Inlet fitting of a paint regulator: it admits 10 L/min at up to 17.2 bar and holds the valve parts in place. Distances run toward the supply from the valve seat's rear face.
- Must clamp the 15 mm seat (6.8 mm bore).
- Housing, of 316 stainless: step at 0.5 mm, 15.2 mm bore inside it and 18.5 mm behind, with a 20.2 mm relief from 4.5 to 7 mm; M20×1.5 thread from 7 to 19.5 mm, where the housing ends. Squeeze a 15 × 1.5 mm O-ring against the step by about a sixth.
- A 10 mm ball, centre at 3.4 mm, moves back 1.2 mm and then opens 19 mm². Its spring, 10 mm outside and 8 mm inside, ends at 18.5 mm.
- A swivel nut turns freely on the tail. Its lip, 13.3 mm bore and 2 mm thick, bears toward the supply at 32 mm; the lip is swaged in last, so the head must pass only the nut's 15.4 mm bore.
- Seals on a 60° cone, tip at 38.7 mm.
- Water-based and solvent paints; removed by spanner for service; 4,000 a year.

All features are round except the spanner grip, so the body is turned from 22 mm hexagon bar in 316 stainless, for the paint, and passivated. The housing is 316 too, and dry stainless threads gall, so that the spanner may not free them: the M20 thread is therefore coated with anti-seize paste at every assembly, after service too. The paste is free of silicone, which would leave craters in the paint film, and the O-ring keeps the paint from washing it out.

The front spigot is 15 mm across and 1.75 mm long. It presses the seat while its shoulder leaves the O-ring 1.25 mm, a 17% squeeze set by the spigot's length. The hexagon starts at 20 mm, 0.5 mm behind the housing's end, so the nose always clamps first. A relief beside the hexagon gives the thread its run-out.

Inside, a 12 mm chamber leaves 35 mm² around the ball, well above the 19 mm² at the open valve. A 10.5 mm pocket guides the spring to its step at 18.5 mm, and an 8 mm bore continues to the supply.

On the tail, a groove of 13 mm diameter and 2.3 mm width gives the swivel's lip 0.3 mm of end play. The 15.2 mm head behind it retains the nut and ends in the sealing cone.

The model, in CadQuery:

```python
"""Union body. z = 0 is the valve seat's rear face, and the supply lies toward -z.

POCKET_DEPTH, STEP_DEPTH and X_SEAT are measured from the housing's other end, 15 mm ahead of that face.
"""

import cadquery as cq
from math import cos, radians, tan

UNION_THREAD = (20, 1.5)  # 316 in 316: silicone-free anti-seize paste at every assembly
BREAK = 0.4  # chamfer on turned edges
POCKET_DEPTH = 11.5
STEP_DEPTH = 15.5
SEAT_T = 3
SEAT_GASKET_T = 0.5
ORING_BORE = 15
GLAND_DEPTH = 1.25
UNION_AF = 22
UNION_HEX_AT = 20
UNION_HEX_L = 6
UNION_NECK_D, UNION_NECK_AT, UNION_HEAD_D, UNION_HEAD_AT, UNION_L = 13, 29.7, 15.2, 32, 38.7
UNION_BORE, CHAMBER_D, CHAMBER_L, SPRING_POCKET_D, SPRING_POCKET_L = 8, 12, 13, 10.5, 18.5
NOSE_D, UNION_THREAD_AT, UNION_RELIEF_D, UNION_RELIEF_W = 18.3, 6.5, 18, 2.5
CONE_L, CONE_ANGLE = 4.5, 60  # sealing cone of the 3/8 NPSM swivel
X_SEAT = -POCKET_DEPTH - SEAT_GASKET_T - SEAT_T
SPIGOT_L = STEP_DEPTH + GLAND_DEPTH + X_SEAT


def turned(points):
    """A solid turned about Z from a closed outline through (r, z)."""
    return cq.Workplane("XZ").polyline(points).close().revolve(360, (0, 0, 0), (0, 1, 0))


def hex_rim(af, z0, z1):
    """The turned outline of a hexagon from z0 to z1: corners taken off, both edges chamfered."""
    flat, corner = af / 2 - 0.2, round(0.56 * af, 1)
    slope = round((corner - flat) / 2, 1)
    return [(flat, z0), (corner, z0 + slope), (corner, z1 - slope), (flat, z1)]


def groove(d, z0, z1):
    """The ring that cuts a groove, from its root outward."""
    return turned([(d / 2, z0), (d, z0), (d, z1), (d / 2, z1)])


UNION_NOSE = [(ORING_BORE / 2 - 0.2, 0), (ORING_BORE / 2, -BREAK), (ORING_BORE / 2, -SPIGOT_L), (NOSE_D / 2, -SPIGOT_L), (NOSE_D / 2, 0.8 - UNION_THREAD_AT),
              (UNION_THREAD[0] / 2, -UNION_THREAD_AT), (UNION_THREAD[0] / 2, -UNION_HEX_AT)]
UNION_HEX = hex_rim(UNION_AF, -UNION_HEX_AT - UNION_HEX_L, -UNION_HEX_AT)[::-1]
UNION_TAIL = [(UNION_HEAD_D / 2, 0.7 - UNION_NECK_AT), (UNION_HEAD_D / 2, CONE_L - UNION_L),
              (UNION_HEAD_D / 2 - CONE_L * tan(radians(CONE_ANGLE / 2)), -UNION_L)]
UNION_RELIEF = (UNION_RELIEF_D, -UNION_HEX_AT, UNION_RELIEF_W - UNION_HEX_AT)
SWIVEL_GROOVE = (UNION_NECK_D, -UNION_HEAD_AT, -UNION_NECK_AT)

hexagon = cq.Workplane("XY").polygon(6, UNION_AF / cos(radians(30))).extrude(-UNION_L)

result = (
    turned([(0, 0), *UNION_NOSE, *UNION_HEX, *UNION_TAIL, (0, -UNION_L)])
    .intersect(hexagon)
    .cut(groove(*UNION_RELIEF))
    .cut(groove(*SWIVEL_GROOVE))
    .faces(">Z").workplane()
    .cboreHole(SPRING_POCKET_D, CHAMBER_D, CHAMBER_L, SPRING_POCKET_L)
    .faces(">Z").workplane()
    .hole(UNION_BORE)
)
```
